During a tap change two neighbouring taps, 1,000 V apart, are joined for a moment. Please design the resistor that holds the current between them to the 500 A load current; 1.8 to 2.2 ohm is acceptable. It carries 500 A for an estimated 50 ms a change and may warm by about 250 K each time.

It turns with the switching shaft, in oil at up to 90 °C. Two insulating grooves hold its lower and upper edges. They run round the shaft axis from radius 110.7 to 112.2 mm and are 168° long. Their floors are 155 mm apart, their mouths 146 mm. Two M6 screws, pointing radially, connect the leads: 78.4° to either side of the middle and 87 mm above the lower groove's floor.

Each changer has three, one a phase, so 900 a year.

1,000 V / 500 A asks for 2 ohm. A nichrome sheet 0.91 mm thick is slit flat by laser and then rolled to an inner radius of 111 mm, which needs no tooling at 900 a year.

Slits 2 mm wide enter from top and bottom in turn and leave one path of 46 legs, each 154 mm high and 4.2 mm wide. That is 7.1 m of 3.82 mm² section: 1.1 x 7.1 / 3.82 = 2.0 ohm. At a slit's open end the two legs differ by 1,000 x 2 / 46 = 43 V.

One change brings 500² x 2 x 0.05 = 25 kJ into about 0.23 kg, a rise of some 240 K. The legs then grow about 0.5 mm in height, and the grooves leave 1 mm.

Each end is a tab 18 mm wide with a 6.6 mm hole, so the M6 screw clamps on a broad, unslit face.

CAD program (CadQuery, mm):

```python
"""Resistor grid. z runs along the shaft axis, from 22 mm above the lower groove's floor; the grid's middle is on -x."""

from math import cos, degrees, radians, sin
import cadquery as cq


def xy(r, angle):
    return r * cos(radians(angle)), r * sin(radians(angle))


FRAME_FLOOR = -18
FRAME_Z1 = 128
GRID_R, GRID_T, GRID_STRIP, GRID_GAP, GRID_LEGS, GRID_TAB, GRID_SEAT = 111, 0.91, 4.2, 2, 46, 18, 4  # 2 ohm
GRID_L = GRID_LEGS * (GRID_STRIP + GRID_GAP) + GRID_GAP + 2 * GRID_TAB
GRID_MID, GRID_LUG_Z = GRID_R + GRID_T / 2, 65
GRID_ENDS = [180 + side * degrees((GRID_L - GRID_TAB) / 2 / GRID_MID) for side in (1, -1)]


def sector(r0, r1, a0, a1, z0, z1):
    mid = (a0 + a1) / 2
    return (
        cq.Workplane("XY", origin=(0, 0, z0))
        .moveTo(*xy(r0, a0))
        .lineTo(*xy(r1, a0))
        .threePointArc(xy(r1, mid), xy(r1, a1))
        .lineTo(*xy(r0, a1))
        .threePointArc(xy(r0, mid), xy(r0, a0))
        .close()
        .extrude(z1 - z0)
    )


GRID_Z0, GRID_Z1 = FRAME_FLOOR - GRID_SEAT, FRAME_Z1 + GRID_SEAT
GRID_SLOTS = [GRID_TAB + GRID_GAP / 2 + k * (GRID_STRIP + GRID_GAP) for k in range(GRID_LEGS + 1)]

half, gap = degrees(GRID_L / 2 / GRID_MID), degrees(GRID_GAP / 2 / GRID_MID)
slot = sector(GRID_R - 1, GRID_R + 2, -gap, gap, GRID_Z0, GRID_Z1)

result = sector(GRID_R, GRID_R + GRID_T, 180 - half, 180 + half, GRID_Z0, GRID_Z1)
for k, s in enumerate(GRID_SLOTS):
    angle = 180 - half + degrees(s / GRID_MID)
    result = result.cut(slot.rotate((0, 0, 0), (0, 0, 1), angle).translate((0, 0, (-1) ** k * GRID_STRIP)))

for a in GRID_ENDS:
    lug = cq.Plane(origin=(*xy(GRID_R + 2, a), GRID_LUG_Z), xDir=(0, 0, -1), normal=(*xy(1, a), 0))
    result = result.cut(cq.Workplane(lug).circle(6.6 / 2).extrude(-4))
```
